This beam is the right side of a spraying drone's frame and joins two corner fittings whose shoulders are 544 mm apart. Each corner enters it with a spigot 24.6 mm wide, 54.6 mm high and 30 mm long, tapped M5 above and below at 9 and 22 mm from the shoulder. Measured from the beam's middle, x forward and z up, other units attach with M5 screws: a battery guide inboard at x 205, z ±18; an arm clip outboard at (82, 16.7) and (85.4, −2); a tank keeper below at x 62 and −20; and a flow meter below at x −75 and −161. A tank rests on top. At full thrust the beam bends with up to 222 N m at its middle, and power leads run inside it. It meets rain and farm chemicals; 2,000 are needed a year.

The spigots and the leads call for a hollow section, and the bending acts in the vertical plane, so I use a standing rectangular box. A 60 × 30 mm tube with 2.5 mm walls leaves 0.2 mm round each spigot, which suits a structural adhesive. Its section modulus is 6,290 mm³, so 222 N m gives 35 MPa, and about 40 MPa on average where a hole weakens the lower wall. At the edge of that hole the stress peaks at about three times the plain wall's, some 105 MPa. 6061-T6 yields near 276 MPa.

The section is constant, so the part is sawn to 544 mm and drilled, then anodised against chemicals. Eight 5.5 mm holes take the screws into the spigots. A 2.5 mm wall holds only about three turns of an M5 thread, so the eight unit positions get 7 mm holes for rivet nuts. These are countersunk to 9 mm, so that the nuts lie flush and each unit seats on the beam itself.

CAD program (FreeCAD, mm):

```python
"""Right beam."""

import math
import FreeCAD as App
import Part
from FreeCAD import Vector

CORNER_X = 302  # where the beams' centre lines cross
BEAM_W, BEAM_H, BEAM_WALL = 30, 60, 2.5  # wall
SHOULDER = 30
SIDE_BEAM = 2 * (CORNER_X - SHOULDER)
BEAM_SCREWS = (9, 22)  # from each end of a beam, above and below
RIVET_NUT_D = 7
RIVET_NUT_HEAD = 9
ARM_TILT = 10
CLIP_X = 85
CLIP_SCREWS = (17, -2)
KEEPER_SCREWS = (-62, 20)
METER_X = -118
METER_SCREWS = (-43, 43)
GUIDE_X = 205
GUIDE_SCREWS = (-18, 18)


def beam_holes():
    """Each hole of a beam that lies along x: where it starts, the way in, its diameter."""
    half, top, flank = SIDE_BEAM / 2, BEAM_H / 2, BEAM_W / 2
    tilt = math.radians(ARM_TILT)
    holes = [(Vector(end * (half - d), 0, up * top), Vector(0, 0, -up), 5.5) for end in (-1, 1) for d in BEAM_SCREWS for up in (-1, 1)]
    holes += [(Vector(CLIP_X - h * math.sin(tilt), -flank, h * math.cos(tilt)), Vector(0, 1, 0), RIVET_NUT_D) for h in CLIP_SCREWS]
    holes += [(Vector(GUIDE_X, flank, z), Vector(0, -1, 0), RIVET_NUT_D) for z in GUIDE_SCREWS]
    holes += [(Vector(x, 0, -top), Vector(0, 0, 1), RIVET_NUT_D) for x in (*(-at for at in KEEPER_SCREWS), *(METER_X + d for d in METER_SCREWS))]
    return holes


length = SIDE_BEAM

part = Part.makeBox(length, BEAM_W, BEAM_H, Vector(-length / 2, -BEAM_W / 2, -BEAM_H / 2))
part = part.makeFillet(BEAM_WALL, [e for e in part.Edges if e.BoundBox.XLength > length / 2])
inner_w, inner_h = BEAM_W - 2 * BEAM_WALL, BEAM_H - 2 * BEAM_WALL
part = part.cut(Part.makeBox(length + 2, inner_w, inner_h, Vector(-length / 2 - 1, -inner_w / 2, -inner_h / 2)))
for at, way, d in beam_holes():
    part = part.cut(Part.makeCylinder(d / 2, 2 * BEAM_WALL, at, way))
    if d == RIVET_NUT_D:
        part = part.cut(Part.makeCone(RIVET_NUT_HEAD / 2, RIVET_NUT_HEAD / 2 - BEAM_WALL, BEAM_WALL, at, way))

result = part
Part.show(result)
```
